A motor's speed controller sits in a plastic tub on a drone's arm, under the propeller. Design the lid that closes it and carries off its heat. Datum: centre of the lid's seating plane, x along the arm.

- The tub is 112 x 56 mm with 6 mm corners; a foam gasket lies on its rim.
- Fixing posts at x = ±48, y = ±20 take 2.9 mm screws. They also carry the circuit board, which must be held down there.
- The board's upper face is 3 mm below the datum.
- Heat, about 24 W in hover, leaves the board through a soft pad of 36 x 45 mm centred at x = 14. The pad is 1.5 mm thick and works at 1.2 mm.
- Soldered wire ends at (14, 0), (14, ±15) and (-14, ±5) need 4 mm of height over the board and 9 mm of width.
- Blades sweep 19 mm above the datum.
- Rain, dust, air to 35 °C. 360 a year.

Heat decides this lid, so it is aluminium. Fins on one face and a raised pad on the other make it a milled piece: 6061-T6 plate in two set-ups, then anodised.

The plate is 2.5 mm thick and has the tub's outline. Below it a pedestal stands 1.8 mm deep, which leaves the pad its 1.2 mm over the board. Four 6.5 mm bosses, 3 mm deep, reach the board at the screws and clamp it to the posts. Their 3.4 mm holes lie inside the gasket, and bare screw heads don't keep rain out of them: water would seep past the 2.9 mm screws to the board. Each screw is therefore set with a ring of neutral-cure silicone sealant under its head, renewed whenever the lid has been off.

The wire ends need 4 mm where there are only 3. The pedestal is cut away round the three at x = 14; the other two lie beside it. Five 9 mm pockets go 1 mm into the plate.

On top are 14 fins, 1.5 mm thick at 6.5 mm pitch. They end 9 mm above the datum, 10 mm under the blades, and leave the screw heads free. Fins and plate give about 0.0165 m². At an assumed 50 W/m²K in the propeller's wind, 24 W warms them by some 30 K, which is to be measured.

The model, in CadQuery:

```python
"""Controller lid."""

import cadquery as cq

CLEAR = {3: 3.4, 4: 4.5, 5: 5.5, 6: 6.6}  # clearance holes, ISO 273
ESC_LENGTH = 112
ESC_WIDTH = 56
ESC_ROUND = 6
ESC_LID_Z = 39
ESC_LID_T = 2.5
ESC_TOP = 48
ESC_SCREWS = [(x, y) for x in (-48, 48) for y in (-20, 20)]
ESC_POST_D = 6.5
FINS, FIN_PITCH, FIN_T = 14, 6.5, 1.5
BOARD_ROUND = 3
LID_ROOM, JOINT_POCKET_D, JOINT_POCKET_DEPTH = 3, 9, 1  # over the board, and further over the wires' soldered ends
BRIDGE_X = 14
GAP_PAD = (36, 45)
GAP_PAD_ROOM = 1.2
ESC_POLES = {1: (-14, -5), -1: (-14, 5)}
PHASE_PADS = [(BRIDGE_X, y) for y in (-15, 0, 15)]


def make_controller_lid():
    """Its bosses clamp the board on the tub's posts, and its pedestal bears on the gap pad."""
    plate = cq.Workplane("XY").rect(ESC_LENGTH, ESC_WIDTH).extrude(ESC_LID_T).edges("|Z").fillet(ESC_ROUND)
    fins = (
        cq.Workplane("XY")
        .rarray(FIN_PITCH, 1, FINS, 1)
        .rect(FIN_T, ESC_WIDTH)
        .extrude(ESC_TOP - ESC_LID_Z)
    )
    pedestal = (
        cq.Workplane("XY")
        .center(BRIDGE_X, 0)
        .rect(*GAP_PAD)
        .extrude(-(LID_ROOM - GAP_PAD_ROOM))
        .edges("|Z")
        .fillet(BOARD_ROUND)
    )
    # the phase pads' pockets pass through the pedestal into the plate
    pockets = (
        cq.Workplane("XY", origin=(0, 0, -LID_ROOM))
        .pushPoints([*PHASE_PADS, *ESC_POLES.values()])
        .circle(JOINT_POCKET_D / 2)
        .extrude(LID_ROOM + JOINT_POCKET_DEPTH)
    )
    bosses = cq.Workplane("XY").pushPoints(ESC_SCREWS).circle(ESC_POST_D / 2).extrude(-LID_ROOM)
    return (
        plate.union(fins)
        .union(pedestal)
        .cut(pockets)
        .union(bosses)
        .copyWorkplane(cq.Workplane("XY", origin=(0, 0, ESC_LID_T)))
        .pushPoints(ESC_SCREWS)
        .hole(CLEAR[3])  # inside the gasket; sealant under the screw's head keeps rain out
    )


result = make_controller_lid()
```
